Close the front of a small robot's electronics box and carry its camera there. Take x from the inside of the box cover's left wall and heights from the deck. The cover's roof is 141 mm up on the inside. Its left wall has two slots for ties, at heights 39.5 and 79.5 mm; the front needs slots level with them, so that a tie can run round the corner. The deck has M3 threads at x = 11 and 75, 10 mm behind the front face. The camera's mount lies on the front face and takes screws from behind at x = 20, heights 102 and 122 mm; with the camera it weighs about 50 g. Its lead must pass through to the computer inside. To the right the tower's side begins at x = 81; it ends 20 mm ahead of the front face. A swinging arm passes there too and needs everything beyond x = 72 above a height of 115 mm. Indoor use; two a year.

The load is only the camera, so this is a light closing sheet: 1.52 mm 5052-H32 aluminium, laser-cut and bent once. The bend gives a 16 mm foot toward the inside, where two screws hold it to the deck and take no room in front.

The outline follows its neighbours. On the left it stops 0.2 mm short of the cover's wall. At the bottom it runs to x = 86, behind the tower's side, so no gap shows from straight ahead; from an angle one can see in through the 20 mm between them. From 83 mm up the edge slopes back and reaches x = 68 at 109 mm, which leaves the arm 4 mm. The top edge is at 140 mm, 1 mm below the cover's roof. The bent sheet and the printed cover can each be a few tenths off, and with the edge right against the roof the cover then wouldn't go on or wouldn't sit down.

Two clearance holes take the camera mount's screws. A window of 47 × 44 mm with 9 mm corner radii lets the lead through with its plug on. There are also two slots of 13 × 3.5 mm near the left edge, level with the cover's, for the ties.

The part in FreeCAD (millimetres):

```python
"""Box front. Origin on the deck, on the outer face; y runs inward. The inside of the cover's left wall lies at x = -135, so the brief's x is this x + 135."""

import math
import FreeCAD as App
import Part
from FreeCAD import Vector

SHEET = 1.52
WALL = 2  # printed shells
M3_CLEAR = 3.4
FOOT = 16  # bent feet of the upright sheets
COVER_X = (-137, -67)
COVER_Y = (-26, 111)
COVER_H = 143
ROOF_GAP = 1  # between the top edge and the cover's roof, for the errors of both pieces
TIE_Z = (39.5, 79.5)
TIE_SLOT = (13, 3.5)
TIE_X = -120.5
FRONT_EDGE = [(-49, 0), (-49, 83), (-57, 97), (-67, 109)]
FRONT_WINDOW, FRONT_SCREWS = (-79.5, 58, 47, 44, 9), (-124, -60)
MOUNT_AT = (-127, 93)
MOUNT_SCREWS = [(12, 9), (12, 29)]
X, Y, Z = Vector(1, 0, 0), Vector(0, 1, 0), Vector(0, 0, 1)


def drill(diameter, spots, depth, out=Z):
    """Holes from spots on a face that looks along out."""
    return [Part.makeCylinder(diameter / 2, depth, Vector(*spot) - out * depth, out) for spot in spots]


def angle_section(x, foot, leg, t):
    """A sheet bent through 90 degrees with its outer corner at y = z = 0; foot runs along y and leg along z, either way."""
    ty, tz = math.copysign(t, foot), math.copysign(t, leg)
    k = 1 - math.sqrt(0.5)
    inner = [Vector(x, 2 * ty, tz), Vector(x, (1 + k) * ty, (1 + k) * tz), Vector(x, ty, 2 * tz)]
    outer = [Vector(x, 0, 2 * tz), Vector(x, 2 * k * ty, 2 * k * tz), Vector(x, 2 * ty, 0)]
    foot_end = [Vector(x, foot, 0), Vector(x, foot, tz)]
    leg_end = [Vector(x, ty, leg), Vector(x, 0, leg)]
    return Part.Face(Part.Wire([
        *Part.makePolygon([outer[-1], *foot_end, inner[0]]).Edges,
        Part.Arc(*inner).toShape(),
        *Part.makePolygon([inner[-1], *leg_end, outer[0]]).Edges,
        Part.Arc(*outer).toShape(),
    ]))


def rounded_window(x, z, width, height, radius):
    """A cutter for a rounded window through the upright sheet, centred on (x, z)."""
    block = Part.makeBox(width, SHEET, height, Vector(x - width / 2, 0, z - height / 2))
    corners = [e for e in block.Edges if e.BoundBox.YLength > 1]
    return block.makeFillet(radius, corners)


def slot(x, z, length, width):
    """A cutter for a slot along x through the upright sheet, centred on (x, z)."""
    r = width / 2
    a, b = x - length / 2 + r, x + length / 2 - r
    profile = Part.Wire([
        Part.LineSegment(Vector(a, 0, z - r), Vector(b, 0, z - r)).toShape(),
        Part.Arc(Vector(b, 0, z - r), Vector(b + r, 0, z), Vector(b, 0, z + r)).toShape(),
        Part.LineSegment(Vector(b, 0, z + r), Vector(a, 0, z + r)).toShape(),
        Part.Arc(Vector(a, 0, z + r), Vector(a - r, 0, z), Vector(a, 0, z - r)).toShape(),
    ])
    return Part.Face(profile).extrude(Y * SHEET)


FRONT_SPOTS = [(x, COVER_Y[0] + 10) for x in FRONT_SCREWS]


def upright(outline, foot, t=SHEET):
    """A sheet that stands on a bent foot: outline as (x, z), outer face at y = 0, foot toward y = foot."""
    left, right = min(x for x, z in outline), max(x for x, z in outline)
    sheet = angle_section(left, foot, max(z for x, z in outline), t).extrude(X * (right - left))
    points = [Vector(x, 0, z) for x, z in outline]
    face = Part.Face(Part.makePolygon(points + points[:1])).extrude(Y * foot)
    corners = [e for e in face.Edges if e.BoundBox.YLength > 1 and e.CenterOfMass.z > 1]
    return sheet.common(face.makeFillet(2, corners))


left, top = COVER_X[0] + WALL + 0.2, COVER_H - WALL - ROOF_GAP
front = upright([(left, 0), *FRONT_EDGE, (FRONT_EDGE[-1][0], top), (left, top)], FOOT)
cuts = [rounded_window(*FRONT_WINDOW)]
cuts += [slot(TIE_X, tie, *TIE_SLOT) for tie in TIE_Z]
cuts += drill(M3_CLEAR, [(MOUNT_AT[0] + a, SHEET, MOUNT_AT[1] + b) for a, b in MOUNT_SCREWS], SHEET, Y)
cuts += drill(M3_CLEAR, [(a, b - COVER_Y[0], SHEET) for a, b in FRONT_SPOTS], SHEET)

result = front.cut(cuts).removeSplitter()
Part.show(result)
```
